This tray carries a standard well plate, 127.76 x 85.48 mm, in and out of a reader, 1 mm above a warm floor and through a doorway 108 mm wide and 10.5 mm high, whose middle 90 mm rises to 26 mm above the floor for the plate. From the seated plate's middle, with x outward and y to the rear, the plate's datum corner is at +x, -y, light from below reads wells 6.6 mm wide out to x = ±49.5 and y = ±31.5 mm, the front end may reach x = 75 mm, and a carriage lies on top behind x = -95 mm, with M4 screws at x = -132 and -104 mm, y = ±25 mm. A pusher 10.8 mm wide and 5.3 mm high lies at y = 44 mm from x = -112 to -59 mm, slides 4.5 mm back and 2.5 mm forward, and has a 5 mm spring behind it from x = -134 mm; users lift plates by the long sides and wipe the tray with ethanol, and 800 are made yearly.

Everything the tray does can be cut from above, so it is milled from one 8 mm plate of aluminium 6061-T6 and anodised black against stray light. In the doorway 1.5 mm stays free above it.

The nest measures 128.4 x 86.2 mm, which gives the plate 0.64 and 0.72 mm of play, and a 0.8 mm chamfer leads it in. Bores 6 mm across take the cutter's radius out of the nest's corners. It rests on a ledge 2.5 mm thick round a 120 x 78 mm window, whose edge stays at least 4 mm outside the outermost wells.

On both long sides the rim is cut down over 40 mm for the fingers. There, 2 mm of wall still stands above the ledge and locates the plate's foot.

The pusher's slot is 11 mm wide and 5.5 mm deep, and the carriage covers its rear part. The carriage's screws have M4 threads through the full 8 mm. A shallow dimple marks well A1.

The part in build123d (millimetres):

```python
"""Carrier."""

from math import radians, tan
from build123d import *

CUT, LOW = Mode.SUBTRACT, (Align.CENTER, Align.CENTER, Align.MIN)
UP = (0, 0, 1)
DOWN = (0, 0, -1)
MILL_R = 2.2


def grid(xs, ys):
    return [(x, y) for x in xs for y in ys]


PLATE = (127.76, 85.48, 14.35)
NEST_L, NEST_W, LEDGE_T, LEAD_IN = 128.4, 86.2, 2.5, 0.8  # SBS nest
NEST = (PLATE[0] / 2 - NEST_L, PLATE[0] / 2, -PLATE[1] / 2, NEST_W - PLATE[1] / 2)  # well A1 lies in the datum corner, front right
CARRIER_T = 8
CARRIER, CARRIER_WINDOW, GRIP_W, GRIP_Z = (-140, 72, -52, 52), (-60, 60, -39, 39), 40, 4.5
CARRIAGE_SCREWS = grid((-132, -104), (-25, 25))
PUSHER_Y = 44
PUSHER_W = 11
PUSHER_X = (-112, -59)
PUSHER_RANGE = (-4.5, 2.5)
SPRING_X = -134


def outline(x0, x1, y0, y1, r=0, plane=Plane.XY):
    with BuildSketch(plane) as sketch:
        with Locations(((x0 + x1) / 2, (y0 + y1) / 2)):
            RectangleRounded(x1 - x0, y1 - y0, r) if r else Rectangle(x1 - x0, y1 - y0)
    return sketch.sketch


def block(x0, x1, y0, y1, z0, z1, r=0, taper=0, mode=Mode.ADD):
    face = outline(x0, x1, y0, y1, r, Plane.XY.offset(z0)).face()
    return extrude(face if z1 > z0 else -face, abs(z1 - z0), taper=taper, mode=mode)


def facing(direction, points):
    return [Plane(p, z_dir=direction).location for p in points]


def peg(d, length, points=((0, 0, 0),), along=UP, draft=0, mode=Mode.ADD):
    with Locations(*facing(along, points)):
        if draft:
            Cone(d / 2, d / 2 + length * tan(radians(draft)), length, align=LOW, mode=mode)
        else:
            Cylinder(d / 2, length, align=LOW, mode=mode)


def bore(d, depth, points=((0, 0, 0),), along=UP, draft=0):
    peg(d, depth, points, along, draft, CUT)


def holes(*groups):
    with BuildSketch() as sketch:
        for d, points in groups:
            with Locations(*[p[:2] for p in points]):
                Circle(d / 2)
    return sketch.sketch


x0, x1, y0, y1 = NEST
with BuildPart() as carrier:
    block(*CARRIER, 0, CARRIER_T, r=3)
    block(*CARRIER_WINDOW, 0, CARRIER_T, r=6.5, mode=CUT)
    block(*NEST, CARRIER_T - LEAD_IN, CARRIER_T, r=MILL_R, taper=-45, mode=CUT)
    with BuildSketch(Plane.XY.offset(LEDGE_T)):
        add(outline(*NEST))  # SBS nest
        add(holes((6, grid((x0 + 1, x1 - 1), (y0 + 1, y1 - 1)))))
        add(outline(PUSHER_X[0] + PUSHER_RANGE[0], PUSHER_X[1] + PUSHER_RANGE[1], PUSHER_Y - PUSHER_W / 2, PUSHER_Y + PUSHER_W / 2, MILL_R))
        add(outline(SPRING_X, PUSHER_X[0], PUSHER_Y - 2.8, PUSHER_Y + 2.8))
        add(holes((4.4, grid((SPRING_X + 2.2,), (PUSHER_Y - 2.8, PUSHER_Y + 2.8)))))
    extrude(amount=CARRIER_T, mode=CUT)
    block(-GRIP_W / 2, GRIP_W / 2, *CARRIER[2:], GRIP_Z, CARRIER_T, mode=CUT)
    bore(4, CARRIER_T, CARRIAGE_SCREWS)
    bore(3, 0.5, [(x1 + 4.5, y0 + 8, CARRIER_T)], DOWN)  # marks well A1

result = carrier.part
```
